At the head of a wall printer's mast, something must tie the two posts together and take the pull of the lift belt. That is this part.

Measure from the posts' tops and from the middle between them. The posts are 30 × 30 profiles, centred 135 mm to each side, with a T-slot for M5 nuts down the middle of the front face on which the part lies.

Behind it hangs a tensioner block with two M5 threads facing forward, 20 mm to each side and 9 mm below the posts' tops. The belt's idler sits in a fork below that block. The fork's flat front slides up and down on the part's rear face, and its top edge is 27 mm below the posts' tops.

The belt pulls down with 360 N in all, on a line 19 mm behind the rear face. The idler must stay level, or the belt climbs its flange. Indoors; 300 a year.

Twist decides this plate, not strength. The belt hangs behind it, so 360 N acts 23 mm from the middle of an 8 mm plate, and each side carries 4,140 N mm of torsion over 115 mm. In aluminium 34 mm high that turns the idler by about 0.2°. A 3 mm plate would turn more than 3°.

So it is 8 mm 6061-T6, 300 × 34 mm, flush with the posts' outer sides and tops. The height leaves 7 mm of overlap for the fork's flat to slide on.

Bending is mild. Each screw of the tensioner block puts 180 N at 115 mm from a post, 20,700 N mm, on roughly 1,230 mm³ at the hole: 17 MPa.

Two 5.5 mm holes at each post, 18 mm apart, keep the frame's corner from turning. Two more take the tensioner block. The laser cuts the outline, the mill drills the holes, and the plate is tumbled.

The part in FreeCAD (millimetres):

```python
"""Top plate. x = 0 is its rear face and x points forward; z = 0 is its mid-height, 17 mm below the posts' tops."""

import FreeCAD as App
import Part
from FreeCAD import Vector

X = Vector(1, 0, 0)
SIDES = (-1, 1)
CLEAR = {3: 3.4, 4: 4.5, 5: 5.5, 6: 6.6, 8: 9.0}
PROFILE = 30
POST_PITCH = 270
PLATE_T = 8
MAST_W = POST_PITCH + PROFILE
TIE_H = 34
TIE_SCREW = 9
TENSIONER_H = 18
TENSIONER_SCREW = 20


def drill(shape, points, face, d, depth):
    """Holes that enter the side which looks along face."""
    return shape.cut([Part.makeCylinder(d / 2, depth, Vector(*p), -face) for p in points])


thick = PLATE_T
extra = [(s * TENSIONER_SCREW, (TIE_H - TENSIONER_H) / 2) for s in SIDES]
extra_d = CLEAR[5]

piece = Part.makeBox(thick, MAST_W, TIE_H, Vector(0, -MAST_W / 2, -TIE_H / 2))
piece = piece.makeFillet(2, [e for e in piece.Edges if abs(e.BoundBox.XLength - thick) < 0.01])
piece = drill(piece, [(0, a * POST_PITCH / 2, b * TIE_SCREW) for a in SIDES for b in SIDES], -X, CLEAR[5], thick)
piece = drill(piece, [(0, y, z) for y, z in extra], -X, extra_d, thick)

result = piece
Part.show(result)
```
